Wafers leave their cassette on pairs of 2.4 mm round polyurethane belts, and at the inner end each belt turns round this small pulley, of which a scrubber builder needs 640 a year. It sits on the end of a 4 mm stainless axle that runs in a bush in the belt arm, and must turn with that axle at 100 rpm; measured along the axle from the arm's middle, the arm's face is at 10, the belt's centre at 13, the axle's end at 16 and the edge of a moving platform at 19. The belt's top must lie 9 above the axle's centre, the load is a 28 g wafer and the belt's own pull, and no metal may touch the wafer.

The belt's top at 9 and its 2.4 thickness put the groove's floor at a radius of 6.6. The rim is 16 across, so the belt stands 1 mm above it and the wafer never meets metal. The groove is cut with a 2.6 round form, 0.2 wider than the belt, which seats the cord without pinching it.

The pulley is 5.8 long. It starts 0.2 off the arm's face and ends flush with the axle, 3 short of the platform.

The belt turns the pulley, and the axle turns with it. Its bore is 0.02 under the axle, and this press fit alone holds the two together, as a set screw has no room in so short a piece. Stainless steel keeps that grip, where a plastic bore would creep and work loose, and it needs no plating in a cleanroom. Grade 303 cuts freely. Groove and bore are turned and reamed in one chucking, so the belt runs true.

The part in build123d (millimetres):

```python
"""Tip pulley. z = 0 is its face beside the arm, 10.2 from the arm's middle, and z runs outward along the axle."""

import itertools
from build123d import *

AXES = {"X": (1, 0, 0), "Y": (0, 1, 0), "Z": (0, 0, 1)}


def grid(us, vs):
    return list(itertools.product(us, vs))


PRESS = 0.02
CORD = 2.4
SMALL_PULLEY = 15.6
ARM_W = 20
AXLE_D = 4
PULLEY_Y = ARM_W / 2 + 0.2
WAFER_BELT_Y = 13
TIP_END = 16


def circles(d, centres=((0, 0),)):
    with BuildSketch() as sketch:
        with Locations(*centres):
            Circle(d / 2)
    return sketch.sketch


def outline(points, radius=0):
    clockwise = sum(a[0] * b[1] - a[1] * b[0] for a, b in itertools.pairwise([*points, points[0]])) < 0
    with BuildSketch() as sketch:
        Polygon(*(points[::-1] if clockwise else points), align=None)
        if radius:
            fillet(sketch.vertices(), radius)
    return sketch.sketch


def pad(sketch, axis, span, mode=Mode.ADD):
    plane = {"X": Plane.YZ.offset(span[0]), "Y": Plane.XZ.offset(-span[0]), "Z": Plane.XY.offset(span[0])}[axis]
    extrude(plane * sketch, span[1] - span[0], dir=AXES[axis], mode=mode)


def pocket(sketch, axis, span):
    pad(sketch, axis, span, Mode.SUBTRACT)


def drill(d, span, centres=((0, 0),), axis="Z"):
    pocket(circles(d, centres), axis, span)


def turned(points, mode=Mode.ADD):
    """Revolves an outline of (radius, z)."""
    revolve(Plane.XZ * outline(points), Axis.Z, mode=mode)


def shaft(d, span, edge=0.3):
    low, high = span
    turned([(0, low), (d / 2 - edge, low), (d / 2, low + edge), (d / 2, high - edge), (d / 2 - edge, high), (0, high)])


def sleeve(d, bore, span, edge=0.3):
    shaft(d, span, edge)
    drill(bore, span)


def cord_grooves(pitch_d, heights):
    revolve(Plane.XZ * circles(CORD + 0.2, grid([pitch_d / 2 + 0.1], heights)), Axis.Z, mode=Mode.SUBTRACT)


def pulley(bore, length, grooves):
    sleeve(SMALL_PULLEY + 0.4, bore, (0, length))
    cord_grooves(SMALL_PULLEY, grooves)


with BuildPart() as part:
    pulley(AXLE_D - PRESS, TIP_END - PULLEY_Y, [WAFER_BELT_Y - PULLEY_Y])

result = part.part
```
